- Closes a centrifuge basket below and carries its hub, whose top must stand above a full charge of 4.5 litres at rest.
- Datum: a step in the shell, facing down, where its 300 mm bore opens to 302 mm. The floor comes up against it from below and is welded to the shell all round, above and below; these welds hold it against the load.
- Hub: an 88 mm flange lands 56 mm above the datum and is welded there; its top is 34 mm higher, and its spigot is 69.9 mm across.
- Two drain holes, drilled through the shell and the floor's upper weld, start 0.5 mm above the datum. Liquid must run to them at rest.
- In spin the charge lies between 234 and 300 mm diameter; the floor should take little of that room.
- Load: 7.2 kN downward from the charge at 3,000 rpm, and 5 N m of drive torque.
- A cloth bag lies on top. Shell and hub are stainless 304. Ethanol, steam.
- 60 a year.

Shell and hub stand at different heights, so the floor is a dish with a raised middle, spun from 3 mm 304 sheet. Rim and centre hole are turned afterwards in one chucking, so that the hub starts concentric.

From the wall it rises inward at 3°, enough to lead liquid out to the drains. At 214 mm diameter it turns up into a 45° cone. That foot lies inside the 234 mm surface of the spinning charge, so the cone takes almost none of its room. A 30 mm blend there suits both the spinning and the cloth.

The top is a flat land, about 99 mm across before its 9 mm blend begins, which leaves over 5 mm round the hub's flange for a weld. The hole is 70 mm for the spigot. The rim is 301.9 mm, 0.05 mm clear a side, and its upper edge is chamfered 0.5 mm to enter the shell.

The model, in FreeCAD:

```python
"""Floor."""

from math import cos, radians, sin, tan

import FreeCAD as App
import Part
from FreeCAD import Vector

BORE_R = 150
SEAT_R = 151  # centres the floor, which stops against the step
FIT = 0.05  # a side
EDGE = 0.5
FLOOR_R = SEAT_R - FIT
FLOOR_T = 3
FLOOR_FALL = 3
CONE_SLOPE = 45
CONE_FOOT_R = 107
CONE_BLEND = 30
LAND_H = 56
LAND_BLEND = 9
FLOOR_HOLE_R = 35


def rise(run, angle):
    return run * tan(radians(angle))


def fillet(before, corner, after, radius):
    """Start, middle and end of the arc that rounds a corner."""
    u, v = (before - corner).normalize(), (after - corner).normalize()
    half = u.getAngle(v) / 2
    reach = radius / tan(half)
    middle = corner + (u + v).normalize() * (radius / sin(half) - radius)
    return [corner + u * reach, middle, corner + v * reach]


def chamfer(before, corner, after, length):
    """Start and end of the line that cuts a corner."""
    u, v = (before - corner).normalize(), (after - corner).normalize()
    return [corner + u * length, corner + v * length]


def floor_face(drop):
    """Hole, top of the cone, foot of the cone and rim of the floor, on its upper face or drop under it."""
    foot_z, rim_z = rise(BORE_R - CONE_FOOT_R, FLOOR_FALL), rise(BORE_R - FLOOR_R, FLOOR_FALL)
    land_r = CONE_FOOT_R - rise(LAND_H - foot_z, 90 - CONE_SLOPE)
    mitre, mitre_l = radians(CONE_SLOPE + FLOOR_FALL) / 2, drop / cos(radians(CONE_SLOPE - FLOOR_FALL) / 2)
    return [Vector(FLOOR_HOLE_R, 0, LAND_H - drop),
            Vector(land_r - rise(drop, CONE_SLOPE / 2), 0, LAND_H - drop),
            Vector(CONE_FOOT_R - mitre_l * sin(mitre), 0, foot_z - mitre_l * cos(mitre)),
            Vector(FLOOR_R, 0, rim_z - drop / cos(radians(FLOOR_FALL)))]


upper, lower = floor_face(0), floor_face(FLOOR_T)
corners = [
    [lower[0]],
    fillet(lower[0], lower[1], lower[2], LAND_BLEND - FLOOR_T),
    fillet(lower[1], lower[2], lower[3], CONE_BLEND + FLOOR_T),
    [lower[3]],
    chamfer(lower[3], upper[3], upper[2], EDGE),
    fillet(upper[3], upper[2], upper[1], CONE_BLEND),
    fillet(upper[2], upper[1], upper[0], LAND_BLEND),
    chamfer(upper[1], upper[0], lower[0], EDGE),
]

edges = []
for points, following in zip(corners, corners[1:] + corners[:1]):
    if len(points) == 3:
        edges.append(Part.Arc(*points).toShape())
    elif len(points) == 2:
        edges.append(Part.LineSegment(*points).toShape())
    edges.append(Part.LineSegment(points[-1], following[0]).toShape())

section = Part.Face(Part.Wire(edges))
floor = section.revolve(Vector(0, 0, 0), Vector(0, 0, 1), 360)

result = floor
Part.show(result)
```
